This is the inner wall of a toy-sized indoor robot's right track unit, 60,000 a year; the datum is the floor under the robot's centre, front -y, right -x. It carries a 12 x 10 x 24 mm gear motor (face x -32, axis y -31.5, z 15, two M1.6 holes 9 apart along y), a 3 mm idler pin (y 27.5, z 15, wheel hub from x -30.2), a motor drum (bore radius 9.7, screws at z 15 ±7.4, seat x -7.5) and a side cover (screws at y -7 and 3, z 14, seat x -40.6). It hangs on 4 mm chassis spigots at (-14.3, -6.5) and (-14.3, 33.5), clamped between z 20.5 and 23.5, beside a chassis ending at x -17.5 and under a fairing with its lip at z 15 and its arch topping out at z 27.3; wheel rims of 9.8 mm inner radius span x -21.5 to -43.5, the idler takes 16 N and the front spigot's joint 18 N.

One ABS moulding holds both axles, so the wheel distance comes from the mould and not from assembly. The wall is 2.2 mm thick and its top, at z 27, clears the fairing's arch by 0.3 mm.

The motor slides from inside into a sleeve with 1.1 mm walls and is screwed against a 1.2 mm end plate. The sleeve's corners reach 9.1 mm from the axis, so the wheel's rim can turn round it.

The idler pin is pressed 9.6 mm deep into a 7 mm boss that ends at x -30, close to the wheel's load, with gussets at its root. A hollow post with two screw bosses carries the side cover from inside the track's loop.

Two lugs, about 3 mm thick, drop over the spigots. The track's load acts 15 mm outside their roots: 18 N x 15 mm / 10 mm³ is 27 MPa, which a load test must confirm.

The model, in build123d:

```python
"""Right track frame."""

import functools
import math
from build123d import *

WALL = 1.5
FINE_DRAFT = 0.6
PILOT_D = 1.6
BOSS_D = 4.4
GRIP = 5
SEAM = 0.3  # between neighbouring covers
AXLE_Z = 15
BASE_Y = -2  # the middle of the wheelbase
WHEELBASE = 59
FRONT_Y, REAR_Y = BASE_Y - WHEELBASE / 2, BASE_Y + WHEELBASE / 2
RIM_R = 9.8
PIN_D = 3
PIN_END_X = 20.4
PIN_BOSS_D = 7
PIN_BOSS_X = 30
POD_IN = 17.5
POD_TOP = 36.5
LIP_Z = 15
POD_HALF = 47.5
HUB_R = 12
EAR_REACH = 15  # from the axle to the tip of the side plates under the lip
FLOOR_Z = 4  # ground clearance
COVER_SCREW_Y, COVER_SCREW_Z, COVER_SEAT_X = 5, 14, 40.6
POST_D, POST_BORE, POST_X = 8, 5.4, 34
FRAME_T, RIB_T, RIB_H = 2.2, 1.5, 1.2
MOTOR_W = 12
MOTOR_H = 10
MOTOR_HOLES = 9
MOTOR_X, SLEEVE_T, MOTOR_PLATE_T = 32, 1.1, 1.2
DRUM_SCREW_Z = 7.4
DRUM_BORE_R = 9.7
DRUM_SEAT_X = 7.5
DECK_SCREWS = [(side * 14.3, y) for side in (1, -1) for y in (-6.5, 33.5)]
LUG_Z, LUG_T, LUG_W = 20.5, 3, 6.2
SPIGOT_D = 4
SPIGOT_PLAY = 0.2
X = Vector(1, 0, 0)
Z = Vector(0, 0, 1)
ON_BASE = (Align.CENTER, Align.CENTER, Align.MIN)
CUT, KEEP = Mode.SUBTRACT, Mode.INTERSECT


def slope(degrees):
    return math.tan(math.radians(degrees))


def side_plane(x):
    """The plane at x that faces left: its axes are y and z."""
    return Plane.YZ.offset(x)


def post(at, way, d, length, draft=FINE_DRAFT, mode=Mode.ADD):
    """A round feature of the part being built: d across at its tip, growing by its draft along way."""
    with Locations(Plane(origin=at, z_dir=way)):
        if draft:
            Cone(d / 2, d / 2 + length * slope(draft), length, align=ON_BASE, mode=mode)
        else:
            Cylinder(d / 2, length, align=ON_BASE, mode=mode)


def hole(at, way, d, depth, lead=0.0):
    """A straight hole in the part being built, with a lead-in chamfer at its mouth."""
    post(at, way, d, depth, 0, CUT)
    if lead:
        post(Vector(at) + Vector(way) * lead, -Vector(way), d, lead, 45, CUT)


def pilot(at, way, depth):
    """A drafted hole for a thread-forming screw, PILOT_D across at the middle of the screw's grip."""
    mouth = PILOT_D + GRIP * slope(FINE_DRAFT)
    post(at, way, mouth, depth, -FINE_DRAFT, CUT)
    post(Vector(at) + Vector(way) * 0.3, -Vector(way), mouth - 0.1, 0.3, 45, CUT)


def block(x0, x1, y0, y1, z0, z1, mode=Mode.ADD):
    with Locations((x0, y0, z0)):
        Box(x1 - x0, y1 - y0, z1 - z0, align=Align.MIN, mode=mode)


def panel(plane, u0, u1, v0, v1, radius=0.0):
    """A rectangular sketch on a plane."""
    with BuildSketch(plane) as sketch:
        with Locations(((u0 + u1) / 2, (v0 + v1) / 2)):
            RectangleRounded(u1 - u0, v1 - v0, radius) if radius else Rectangle(u1 - u0, v1 - v0)
    return sketch.sketch


def side_outline(x):
    """The outline of side cover and track frame, about the middle of the wheelbase: round over the axles, with ears under the lips."""
    axle, top, lip = WHEELBASE / 2, AXLE_Z + HUB_R, LIP_Z - SEAM
    with BuildSketch(side_plane(x)) as sketch:
        with Locations((0, AXLE_Z - 1)):
            SlotCenterToCenter(WHEELBASE - 1, 2 * HUB_R + 2)
        with Locations((0, lip)):
            Rectangle(120, 2 * top, align=(Align.CENTER, Align.MIN), mode=KEEP)
        with BuildLine():
            for way in (1, -1):
                Bezier((way * (axle + EAR_REACH), lip), (way * (axle + EAR_REACH - 0.5), FLOOR_Z + 5), (way * (axle + EAR_REACH - 5), FLOOR_Z), (way * (axle + 2), FLOOR_Z))
            Line((-axle - 2, FLOOR_Z), (axle + 2, FLOOR_Z))
            Line((-axle - EAR_REACH, lip), (axle + EAR_REACH, lip))
        make_face()
    return sketch.sketch


def motor_pocket():
    """The room for the gear motor in the left track frame."""
    grow = (MOTOR_X - POD_IN + 1) * slope(FINE_DRAFT) + 0.05
    half_w, half_h = MOTOR_W / 2 + grow, MOTOR_H / 2 + grow
    with BuildPart() as pocket:
        extrude(panel(side_plane(POD_IN - 1), FRONT_Y - half_w, FRONT_Y + half_w, AXLE_Z - half_h, AXLE_Z + half_h), MOTOR_X - POD_IN + 1, taper=FINE_DRAFT)
    return pocket.part


def frame_ribs(face):
    """Gussets round the idler pin's boss, which run on as low ribs under the wheels' rims."""
    with BuildPart() as room:
        block(face, face + RIB_H, FRONT_Y, POD_HALF, 0, POD_TOP)
        post((PIN_BOSS_X - 1, REAR_Y, AXLE_Z), -X, PIN_BOSS_D - 0.4, PIN_BOSS_X - 1 - face, 36)
    with BuildPart() as ribs:
        with BuildSketch(side_plane(face)):
            with Locations((REAR_Y, AXLE_Z)):
                Rectangle(RIB_T, 2 * RIM_R)
            with Locations((BASE_Y + RIM_R / 2, AXLE_Z)):
                Rectangle(WHEELBASE + RIM_R, RIB_T)
        extrude(amount=PIN_BOSS_X - face, taper=FINE_DRAFT)
        add(room.part, mode=KEEP)
    return ribs.part


def post_outline(x, width):
    """The hollow post that carries a side cover."""
    with BuildSketch(side_plane(x)) as sketch:
        with Locations((BASE_Y, COVER_SCREW_Z)):
            SlotCenterToCenter(2 * COVER_SCREW_Y, width)
    return sketch.sketch


@functools.cache
def make_left_frame():
    """The pod's inner wall. It carries motor, idler pin and side cover; only its front ear shows."""
    face = POD_IN + FRAME_T
    half_w, half_h = MOTOR_W / 2 + SLEEVE_T + 0.2, MOTOR_H / 2 + SLEEVE_T + 0.2
    with BuildPart() as frame:
        extrude(side_outline(POD_IN).moved(Location((0, BASE_Y, 0))), FRAME_T)
        extrude(panel(side_plane(face), FRONT_Y - half_w, FRONT_Y + half_w, AXLE_Z - half_h, AXLE_Z + half_h, SLEEVE_T + 0.2), MOTOR_X + MOTOR_PLATE_T - face, taper=FINE_DRAFT)
        post((POD_IN - 1, FRONT_Y, AXLE_Z), X, 2 * DRUM_BORE_R - 0.5, 1, 8)  # centres the drum
        for z in (AXLE_Z + DRUM_SCREW_Z, AXLE_Z - DRUM_SCREW_Z):
            post((DRUM_SEAT_X, FRONT_Y, z), X, 3.8, POD_IN - 1 - DRUM_SEAT_X)
            pilot((DRUM_SEAT_X, FRONT_Y, z), X, 9.5)
        add(frame_ribs(face))
        add(motor_pocket(), mode=CUT)
        hole((MOTOR_X, FRONT_Y, AXLE_Z), X, 4.2, MOTOR_PLATE_T)
        for y in (FRONT_Y + MOTOR_HOLES / 2, FRONT_Y - MOTOR_HOLES / 2):
            hole((MOTOR_X, y, AXLE_Z), X, 1.8, MOTOR_PLATE_T)
        post((PIN_BOSS_X, REAR_Y, AXLE_Z), -X, PIN_BOSS_D, PIN_BOSS_X - face)
        hole((PIN_BOSS_X, REAR_Y, AXLE_Z), -X, PIN_D - 0.04, PIN_BOSS_X - PIN_END_X, 0.4)
        extrude(post_outline(POST_X, POST_D), face - POST_X, taper=-FINE_DRAFT)
        extrude(post_outline(POST_X - WALL, POST_BORE), POD_IN - POST_X, taper=-FINE_DRAFT, mode=CUT)
        for y in (BASE_Y + COVER_SCREW_Y, BASE_Y - COVER_SCREW_Y):
            post((COVER_SEAT_X, y, COVER_SCREW_Z), -X, BOSS_D, COVER_SEAT_X - POST_X)
            pilot((COVER_SEAT_X, y, COVER_SCREW_Z), -X, COVER_SEAT_X - POST_X + WALL)
        for x, y in DECK_SCREWS[:2]:  # lugs, which hang on the chassis' spigots and are clamped by the deck
            lug = panel(side_plane(POD_IN), y - LUG_W / 2 - 0.1, y + LUG_W / 2 + 0.1, LUG_Z - 0.04, LUG_Z + LUG_T + 0.04)
            extrude(lug, x - LUG_W / 2 - POD_IN, taper=FINE_DRAFT)
            hole((x, y, LUG_Z - 1), Z, SPIGOT_D + SPIGOT_PLAY, LUG_T + 2)
    return frame.part


with BuildPart() as frame:
    add(make_left_frame().mirror(Plane.YZ))

result = frame.part
```
